Inside a robot's wrist, a short shaft links a mitre gear in oil to a toothed-belt pulley outside. All positions run along its axis from the gear's apex.

- Mitre gear: bore 15, from 26 to 48.
- Two ball bearings 15 x 35 x 11: 48 to 59 and 111 to 122.
- Between them, a radial seal for a 20 mm running surface keeps the oil in.
- Pulley: bore 15, from 122 to 154, with 25 teeth at a pitch of 8 mm, for a belt from 133 to 153. A loose outer flange closes its end and comes off for belt changes.
- Gear and pulley are bored 0.02 under 15 mm, R7, and pressed on. Their keyways, for 5 x 5 x 18 keys, reach 10.2 mm from the axis.

Torque is 15 N m at most, reversing; speed up to 3,700 rpm. There are two in each robot, so 600 a year.

At 15 N m a 15 mm shaft twists with 16 x 15,000 / (π x 15³) = 23 MPa. The belt bends it more. At the pulley's pitch radius of 31.8 mm, 15 N m is a pull of about 470 N. Taken twice, for the belt's tension, that is 940 N, 26.5 mm beyond the middle of the outer bearing, and bends the shaft with 32 x 940 x 26.5 / (π x 15³) = 75 MPa. Together they make √(75² + 3 x 23²) = 85 MPa. Doubled at shoulders, hub edges and keyseats, that is 170 MPa, and C45 bears about 250 MPa of alternating bending. So plain C45 is enough and needs no hardening for strength.

The shaft is turned from bar, keyseated, tapped, hardened on its land and ground. It is 128 mm long: a 20 mm land in the middle, from 59 to 111, and 15 mm journals at both ends. The land is the seal's running surface, and its two shoulders locate the bearings. Gear and pulley press against the outer sides of the bearings, so no circlip is needed.

Plain C45 is too soft for the seal. It has about 200 HB, and a lip at π x 0.02 x 3,700 / 60 = 3.9 m/s needs at least 45 HRC, or it wears a groove and oil leaks out to the belt. So the land is induction-hardened to 55 HRC, from 62 to 108 and 1 mm deep, before it is ground. The hard layer ends 3 mm short of each shoulder, because its edge is weak in bending and must stay off the corners. The land is ground without feed along the shaft, so that no spiral marks carry oil past the lip.

No grinding wheel can make a sharp inner corner. So those at both shoulders have a radius of 0.4 mm, which clears the bearings' 0.6 mm chamfers.

Each key sits 2.5 mm deep. At 7.5 mm radius it carries 2,000 N on about 32 mm², or 62 MPa. The journals are ground 0.01 over 15 mm for the bearings. An M5 thread, 12 deep, in the pulley end holds the loose flange.

The model, in build123d:

```python
"""Cross shaft."""

import math
from collections import namedtuple
from build123d import *

X = Vector(1, 0, 0)
Z = Vector(0, 0, 1)
ORIGIN = Vector(0, 0, 0)
PITCH = {3: 0.5, 4: 0.7, 5: 0.8, 6: 1, 8: 1.25, 10: 1.5, 12: 1.75, 14: 1.5, 16: 2, 24: 3}       # M14 is a fine thread
DRILL_POINT = 118
LEAD_IN = 0.8                   # chamfer of milled seats
EDGE = 0.5                      # chamfer of turned edges
BEARING_FIT = 0.01              # the journals are ground this much over size, k5, for the bearings
Key = namedtuple("Key", "width height length")
SMALL_KEY = Key(5, 5, 18)
KEY_END = 2
Bearing = namedtuple("Bearing", "bore outside width split")
B6202 = Bearing(15, 35, 11, 21.4)


def facing(point, way, turn=0):
    """The plane through a point that looks along a way, turned about it."""
    way = Vector(way).normalized()
    across = Z if abs(way.X) > 0.9 else X
    across = (across - way * across.dot(way)).normalized()
    return Plane(Vector(point), across.rotate(Axis(ORIGIN, way), turn), way)


def at(point, way=Z, turn=0):
    return facing(point, way, turn).location


Cut = namedtuple("Cut", "kind spots out d depth inner through")


def feature(kind):
    def cut(spots, out, d, depth=0, inner=0, through=False):
        return Cut(kind, [Vector(spot) for spot in spots], Vector(out), d, depth, inner, through or kind == "hole")
    return cut


tapped = feature("tap")
FORK_HALF = 112
MITRE_BACK = 48
CARTRIDGE_FLANGE = 10
FAR_OUT = FORK_HALF + CARTRIDGE_FLANGE
PULLEY_L = 32
INNER_D = 15
CROSS_SEAL = (20, 30, 7)        # its land is induction-hardened to 55 HRC from 62 to 108, then ground without feed
MITRE_TOE = 26
SHOULDER_R = 0.4                # left by the grinding wheel; it clears the bearings' chamfers of 0.6


def outline(corners, plane=Plane.XY):
    """A sketch through corners (u, v) or (u, v, radius)."""
    points = [corner[:2] for corner in corners]
    area = sum(a[0] * b[1] - b[0] * a[1] for a, b in zip(points, points[1:] + points[:1]))
    with BuildSketch(plane) as sketch:
        Polygon(*(points if area > 0 else points[::-1]), align=None)
        for u, v, radius in (corner for corner in corners if len(corner) == 3):
            fillet(sketch.vertices().sort_by_distance((u, v, 0))[0], radius)
    return sketch.sketch


def turned(section, centre=ORIGIN, way=Z, mode=Mode.ADD, angles=(0, 360)):
    """Revolves a section of (radius, length) corners about an axis."""
    end = facing(centre, way, angles[0])
    revolve(outline(section, Plane(end.origin, end.x_dir, -end.y_dir)), Axis(end.origin, end.z_dir), angles[1] - angles[0], mode=mode)


def broken(section, size=EDGE):
    """A turned section with a chamfer on each square outside corner; the other corners keep their radius."""
    points, corners = [Vector(*corner[:2]) for corner in section], []
    for corner, before, here, after in zip(section, points[-1:] + points, points, points[1:] + points[:1]):
        come, go = (here - before).normalized(), (after - here).normalized()
        ends = here - come * size, here + go * size
        corners += [(end.X, end.Y) for end in ends] if here.X > 0 and come.cross(go).Z > 0.99 else [corner]
    return corners


def pilot_depth(cut):
    """How deep the drill goes."""
    return cut.depth + {"tap": 3 * PITCH.get(cut.d, 0), "ream": cut.through}.get(cut.kind, 0)


def pilot_size(cut):
    return round(cut.d - {"tap": PITCH.get(cut.d, 0), "ream": 0.2}.get(cut.kind, 0), 2)


def cutter(cut):
    """What one hole or seat takes away, under z = 0."""
    r, core = cut.d / 2, cut.inner / 2
    section = [(core, 0), *([(r + LEAD_IN, 0), (r, -LEAD_IN)] if cut.kind == "seat" else [(r, 0)]), (r, -cut.depth)]
    if cut.through or cut.kind in ("seat", "recess"):
        section.append((core, -cut.depth))
    else:
        small, deep = pilot_size(cut) / 2, pilot_depth(cut)
        section += [(small, -cut.depth)] * (small < r) + [(small, -deep)] * (deep > cut.depth) + [(0, -deep - small / math.tan(math.radians(DRILL_POINT / 2)))]
    with BuildPart() as tool:
        turned(section)
    return tool.part


def machine(cuts):
    """Seats and recesses first, then all holes."""
    for kinds in (("seat", "recess"), ("hole", "blind", "ream", "tap")):
        tools = [at(spot, cut.out) * tool for cut in cuts.values() if cut.kind in kinds for tool in [cutter(cut)] for spot in cut.spots]
        if tools:
            add(tools, mode=Mode.SUBTRACT)


def keyseat(d, start, key=SMALL_KEY, mode=Mode.SUBTRACT):
    """The seat of a key on the +x side of a shaft; it begins KEY_END past z = start."""
    with BuildSketch(facing((d / 2 - key.height / 2, 0, start + KEY_END + key.length / 2), X)) as slot:
        SlotOverall(key.length, key.width)
    extrude(slot.sketch, key.height, mode=mode)


KEY_SPAN = SMALL_KEY.length + 2 * KEY_END


def cross_section(out):
    """The bearings are pressed against the shoulders of the seal's land, and gear and pulley against the bearings."""
    journal, land, start, end = (INNER_D + BEARING_FIT) / 2, CROSS_SEAL[0] / 2, MITRE_BACK + B6202.width, out - B6202.width
    return [(0, MITRE_TOE), (journal, MITRE_TOE), (journal, start, SHOULDER_R), (land, start), (land, end), (journal, end, SHOULDER_R), (journal, out + PULLEY_L), (0, out + PULLEY_L)]


def cross_keys(out):
    return MITRE_TOE, out + PULLEY_L - KEY_SPAN


def cap_thread(z, out=Z):
    return tapped([Z * z], out, 5, 12)


out = FAR_OUT

with BuildPart() as shaft:
    turned(broken(cross_section(out)))
    for start in cross_keys(out):
        keyseat(INNER_D, start)
    machine(dict(cap=cap_thread(out + PULLEY_L)))

result = shaft.part
```
